Design the catch that holds a pool robot's lid and basket down, and opens with one press from the front. 40,000 a year.

Datum: pool floor, midway between the axles; x to the tail, z up.
- When someone lifts the robot by its lid, the catch carries 200 N. It mustn't open under that pull.
- It hooks onto two tongues of the deck at y ±14.2. Each is 7.4 mm wide, from z 167 to 170, and reaches from the deck's edge at x -103.4 back to x -100.8.
- Behind that edge the deck has a notch 45.2 mm wide, open at x -100 to the basket's bay. The basket's front wall stands at x -93.5.
- It is carried by two basket bosses at x -84, y ±17, with tops 7.1 mm across at z 210 and pilots for 3.5 mm screws.
- The lid has a notch 44.8 mm wide, up to z 196.6, for the thumb.
- It must close by itself when the basket is dropped in, after years in chlorinated water.

The pull must not open the catch, so it bears in the plane of a flat leaf. The leaf, 1.8 mm thick, hangs from a foot on the two bosses, and two windows in it slip over the tongues. Beside the windows about 26 mm of width is left: 200 / (26 × 1.8) = 4.3 MPa. Each window is 8.8 mm wide, which leaves 0.7 beside its tongue.

A button 44 mm wide stands out through the notch. A press moves the windows back by 2.2 mm and off the tongues. The bending falls on the 13 mm of leaf above the button: 2.2 mm over a 35 mm lever is 0.063 rad, or about 0.4% strain. Acetal springs back from that time after time, and water hardly swells it. But chlorine slowly attacks acetal and makes its surface brittle, so catches aged in chlorinated water have to be tested too: they must still close by themselves and carry the 200 N.

The leaf's lower end leans back, so it rides over the tongues on closing. The foot is the weakest place: it bends over the 14.5 mm from the bosses' edge to the leaf. Three ribs raise its section modulus to about 60 mm³, so 200 × 14.5 / 60 = 48 MPa, which has to be tested. The catch is one injection moulding, with the button cored out to 1.8 mm.

The model, in build123d:

```python
"""Lid catch. A leaf under the lid's nose: its button pushes its two windows off the deck's tongues. They bear in the leaf's own plane, so a pull on the grip doesn't bend it open."""

from math import radians, tan
from build123d import *

WALL = 3  # covers
DRAFT, RIB_DRAFT = 1, 0.6
CLEAR = {2.9: 3.2, 3: 3.4, 3.5: 3.9, 4: 4.5, 4.2: 4.6}
DECK_Z = 170
CATCH_X, CATCH_LOW, CATCH_HIGH, CATCH_W = -116.5, 172, 196, 44
CATCH_LEAF_X, CATCH_LEAF_T, CATCH_ROOT_Z, CATCH_SCREWS = -103, 1.8, 210, [(-84, -17), (-84, 17)]
TONGUE_Y = 14.2
TONGUE_W = 7.4
UP = (0, 0, 1)
AHEAD = (-1, 0, 0)
BACK = (1, 0, 0)
IN = (0, 1, 0)


def slope(angle):
    return tan(radians(angle))


def block(x0, x1, y0, y1, z0, z1):
    return Solid.make_box(abs(x1 - x0), abs(y1 - y0), abs(z1 - z0), Plane((min(x0, x1), min(y0, y1), min(z0, z1))))


def peg(at, way, d, length, draft=DRAFT):
    """A boss or a core pin: d across at its root, and narrower along its way."""
    plane = Plane(at, z_dir=way)
    return Solid.make_cone(d / 2, d / 2 - length * slope(draft), length, plane) if draft else Solid.make_cylinder(d / 2, length, plane)


def frame(plane, length, width, r, lift=0):
    wire = Wire.make_rect(length, width)
    return plane.offset(lift) * (wire.fillet_2d(r, wire.vertices()) if r else wire)


def pad(at, way, length, width, height, r=0, draft=DRAFT, along=None):
    """A drafted rib, pocket or box: length x width at its root, the length along x (along y if its way is x)."""
    plane, less = Plane(at, x_dir=along or (IN if way[0] else BACK), z_dir=way), 2 * height * slope(draft)
    return Solid.make_loft([frame(plane, length, width, r), frame(plane, length - less, width - less, r and r - less / 2, height)], True)


def both_ways(at, way, length, width, height):
    """A pad to each side of a parting, to give a piece its draft."""
    return pad(at, way, length, width, height, draft=RIB_DRAFT).fuse(pad(at, tuple(-v for v in way), length, width, height, draft=RIB_DRAFT))


def both_sides(*solids):
    return [*solids, *(s.mirror(Plane.XZ) for s in solids)]


def cut(*solids):
    add(list(solids), mode=Mode.SUBTRACT)


def join(*solids):
    add(list(solids))


def rounded(body, r, pick):
    """The body with a radius on the edges that pick chooses by their middles."""
    return body.fillet(r, [edge for edge in body.edges() if pick(edge @ 0.5)])


def corners(sketch, *places):
    """The sketch's corners at these places."""
    return [sketch.vertices().sort_by_distance((*place, 0))[0] for place in places]


CATCH_TOE, CATCH_HEEL = (CATCH_LEAF_X + 3.8, DECK_Z - 13.5), -79  # ends of the leaf's lead-in and of its foot

back, ledge = CATCH_LEAF_X + CATCH_LEAF_T, DECK_Z - WALL - 0.3

def button(inset):
    with BuildPart() as body:
        with BuildSketch(Plane.XZ):
            with BuildLine():
                face = Spline((CATCH_X + 5.5 + inset, CATCH_HIGH - inset), (CATCH_X + inset, 187), (CATCH_X + 5 + inset, CATCH_LOW + inset))
                Polyline(face @ 1, (back + inset, CATCH_LOW + inset - 0.25), (back + inset, CATCH_HIGH - inset + 0.25), face @ 0)
            make_face()
        extrude(amount=CATCH_W, both=True)
        add(pad((back + inset, 0, 184), AHEAD, CATCH_W - 2 * inset, 40, 30), mode=Mode.INTERSECT)
    return body.part.solid()

with BuildPart() as catch:
    with BuildSketch(Plane.XZ) as section:
        Polygon((CATCH_LEAF_X, CATCH_ROOT_Z + 2.6), (CATCH_LEAF_X, ledge - 4), (CATCH_TOE[0] - 1, CATCH_TOE[1]), CATCH_TOE, (back, CATCH_TOE[1] + 4.5),
                (back, CATCH_ROOT_Z - 0.19), (CATCH_HEEL, CATCH_ROOT_Z + 0.05), (CATCH_HEEL, CATCH_ROOT_Z + 2.3), align=None)
        fillet(corners(section, (back, CATCH_ROOT_Z)), 1.2)
    extrude(amount=CATCH_W, both=True)
    add(both_ways((back, 0, 185), BACK, CATCH_W - 0.2, 80, 30), mode=Mode.INTERSECT)
    join(button(0), *(pad((back, y, CATCH_ROOT_Z + 4.2), BACK, 1.9, 6, CATCH_HEEL - back, draft=RIB_DRAFT) for y in (-10, 0, 10)))  # ribs stiffen the foot
    fillet([e for e in catch.edges() if e.length > 20 and abs(e.center().Y) < 12 and abs(e.center().Z - CATCH_ROOT_Z - 2.45) < 0.05], 0.6)
    fillet([e for e in catch.edges().filter_by(Axis.Y) if abs(e.center().X - CATCH_LEAF_X) < 0.01 and DECK_Z < e.center().Z < CATCH_HIGH + 1], CATCH_LEAF_T / 2)
    cut(rounded(button(CATCH_LEAF_T), CATCH_LEAF_T / 2, lambda p: p.X < back), *(peg((x, y, CATCH_ROOT_Z - 1), UP, CLEAR[3.5], 5, 0) for x, y in CATCH_SCREWS))
    cut(*both_sides(block(CATCH_LEAF_X, back, TONGUE_Y - TONGUE_W / 2 - 0.7, TONGUE_Y + TONGUE_W / 2 + 0.7, ledge, DECK_Z + 0.6)))

result = catch.part
```
